Behind the bearings of a water-cooled milling spindle, a housing must cover the wiring and bring in water, air and cables. It locates no bearing. Distances run rearward from its front joint; angles run from one side (0°) over the top (90°).

- Pass a 120 mm headstock bore.
- Front: 97.9 mm spigot, 22 mm long; six M5 screws on a 108 mm circle from 10°; five 5 mm passages on a 109 mm circle at 50°, 90°, 208°, 326° and 356°, up to 3 bar.
- Rear face: a G1/8 port for each passage, M20 × 1.5 cable gland at 170°, M16 × 1.5 socket at 290°. Leave 40 mm ahead of the cylinder at 128 mm.
- Inside: screw heads reach 47.5 mm from the axis, back to 66.5 mm. 380 V motor leads run to the gland. A clip on the rear wall, with an M3 screw at 325° on a 72 mm circle, holds the socket's lead.
- A 59.9 mm neck with an O-ring slides 0.8 mm through the rear.
- Sensors at 53 and 59 mm, near 280°, must be adjustable from outside, behind an M32 × 1.5 plug with a 2.8 mm high head.
- Coolant spray; 600 a year.

With no bearing to hold, the housing can be aluminium: 0.35 litres of 6061 weigh 0.9 kg, against 2.7 kg in steel. It is turned from tube, then milled and gun-drilled. Anodising protects it from water and coolant, but it also insulates: with anodising all over, nothing would surely earth the housing or the cable's screen at the gland, and a chafed 380 V lead could make the housing live. So the front joint face and the gland's thread are masked from the anodising and get a conductive chromate coat instead. Only a 7 mm circle round each water passage, at 50° and 208°, stays anodised, because cooling water would eat bare aluminium joined to stainless steel. It faces the 8 mm pocket of the passage's O-ring, so it doesn't hold the joint open. The screws then press the bare front face against the earthed part that carries the spigot. A thin film of grease on that face keeps coolant spray from creeping into the joint.

- **Outside:** 119.7 mm, 0.15 mm clear all round in the headstock.
- **Tube:** the 98 mm bore fits over the spigot and clears the screw heads. The wall is 10.85 mm thick, so each 5 mm passage keeps about 3 mm of metal on either side.
- **Rear wall:** the bore ends at 68 mm, 1.5 mm behind the screw heads. The wall is 16 mm thick because the ports are 14 mm deep and reach inward past the bore's edge. The rear face is then at 84 mm, 44 mm ahead of the cylinder.
- **Neck bore:** 60 mm, with a 15° mouth on the inside, where the O-ring enters during assembly.
- **Service opening:** threaded M32 × 1.5 at 50 mm. Its seat is sunk 5.5 mm, so the plug's head stays inside the 119.7 mm.

The model, in CadQuery:

```python
"""Rear housing. z runs rearward from its front joint.
Names in _AT are distances from the spindle's tool face, 356 mm ahead of that joint.

Finish: anodised, but the front joint face and the gland's thread are masked and get a conductive chromate coat.
On that face, a 7 mm circle round each water passage (WATER_IN, WATER_OUT) stays anodised."""

from math import copysign, cos, radians, sin

import cadquery as cq


def spaced(count, first=0):
    return [first + 360 * k / count for k in range(count)]


def polar(circle, angle):
    return circle / 2 * cos(radians(angle)), circle / 2 * sin(radians(angle))


M3 = (3, 0.5)
M16 = (16, 1.5)
M20 = (20, 1.5)
M32 = (32, 1.5)
G_EIGHTH = (9.73, 0.907)  # ISO 228 G1/8
M5_CLEAR = 5.5
M5_HEAD = 9
EDGE = 0.3
SEAL_LEAD, SEAL_LEAD_L = 1.6, 3  # a 15 degree mouth where an O-ring enters a bore
BARREL_D = 120
NECK_D = 60
HOUSING_D = BARREL_D - 0.3  # passes the headstock's 120 bore with 0.15 clear all round
HOUSING_AT = 356
PORTS_AT = 440
PORT_CIRCLE = 102
GLAND_CIRCLE = 90
WATER_IN = 208
WATER_OUT = 50
SEAL_AIR = 90
POWER = 170
BARREL_BORE = 98
WALL_CIRCLE = 108
WAY_CIRCLE = 109
WATER_D = 5
WALL_AT = 424
SERVICE, SERVICE_AT, SERVICE_SINK = 280, 406, 5.5  # the opening over the sensors and their plug
SOCKET_CIRCLE = 90
SIGNAL = 290
CLIP = SIGNAL + 35
CLIP_CIRCLE = 72
OIL_IN = 356
OIL_OUT = 326
HOUSING_L = PORTS_AT - HOUSING_AT

HOUSING_SCREWS = spaced(6, 10)
HOUSING_SINK = 11
LONG_WAYS = [WATER_IN, SEAL_AIR, OIL_IN, OIL_OUT]
REAR_WAYS = [*LONG_WAYS, WATER_OUT]


def drilled(body, circle, angles, z, d, depth, tap=None, tapped=0):  # depth < 0: forward
    mouths = cq.Workplane("XY", origin=(0, 0, z)).pushPoints([polar(circle, angle) for angle in angles])
    body = body.cut(mouths.circle(d / 2).extrude(depth))
    if tap:
        body = body.cut(mouths.circle(tap[0] / 2).extrude(copysign(tapped, depth)))
    return body


wall = WALL_AT - HOUSING_AT
rim = 1.2
outer, bore, neck = HOUSING_D / 2, BARREL_BORE / 2, NECK_D / 2

part = (
    cq.Workplane("XZ")
    .moveTo(outer, 0)
    .lineTo(outer, HOUSING_L - rim)
    .tangentArcPoint((-rim, rim))
    .lineTo(neck + EDGE, HOUSING_L)
    .lineTo(neck, HOUSING_L - EDGE)
    .lineTo(neck, wall + SEAL_LEAD_L)
    .lineTo(neck + SEAL_LEAD / 2, wall)
    .lineTo(bore, wall)
    .lineTo(bore, EDGE)
    .lineTo(bore + EDGE, 0)
    .close()
    .revolve(360, (0, 0), (0, 1))
)

# water and air ports
part = drilled(part, PORT_CIRCLE, REAR_WAYS, HOUSING_L, 8.8, -14, G_EIGHTH, 9)
# gland thread
part = drilled(part, GLAND_CIRCLE, [POWER], HOUSING_L, 18.5, -17, M20, 11)
# socket thread
part = drilled(part, SOCKET_CIRCLE, [SIGNAL], HOUSING_L, 14.5, -17, M16, 11)
# screw counterbores
part = drilled(part, WALL_CIRCLE, HOUSING_SCREWS, HOUSING_L, M5_HEAD, -HOUSING_SINK)
# screw holes
part = drilled(part, WALL_CIRCLE, HOUSING_SCREWS, 0, M5_CLEAR, HOUSING_L - HOUSING_SINK + 1)
# water and air ways
part = drilled(part, WAY_CIRCLE, REAR_WAYS, 0, WATER_D, HOUSING_L - 11)
# clip thread
part = drilled(part, CLIP_CIRCLE, [CLIP], wall, 2.5, 10, M3, 8)

# plug's seat, service opening and its thread
x, y = polar(HOUSING_D, SERVICE)
service = cq.Plane(origin=(x, y, SERVICE_AT - HOUSING_AT), xDir=(0, 0, 1), normal=(-x, -y, 0))
for d, depth in [(36, SERVICE_SINK), (30.5, 20), (M32[0], 17)]:
    part = part.cut(cq.Workplane(service).circle(d / 2).extrude(depth))

result = part
```
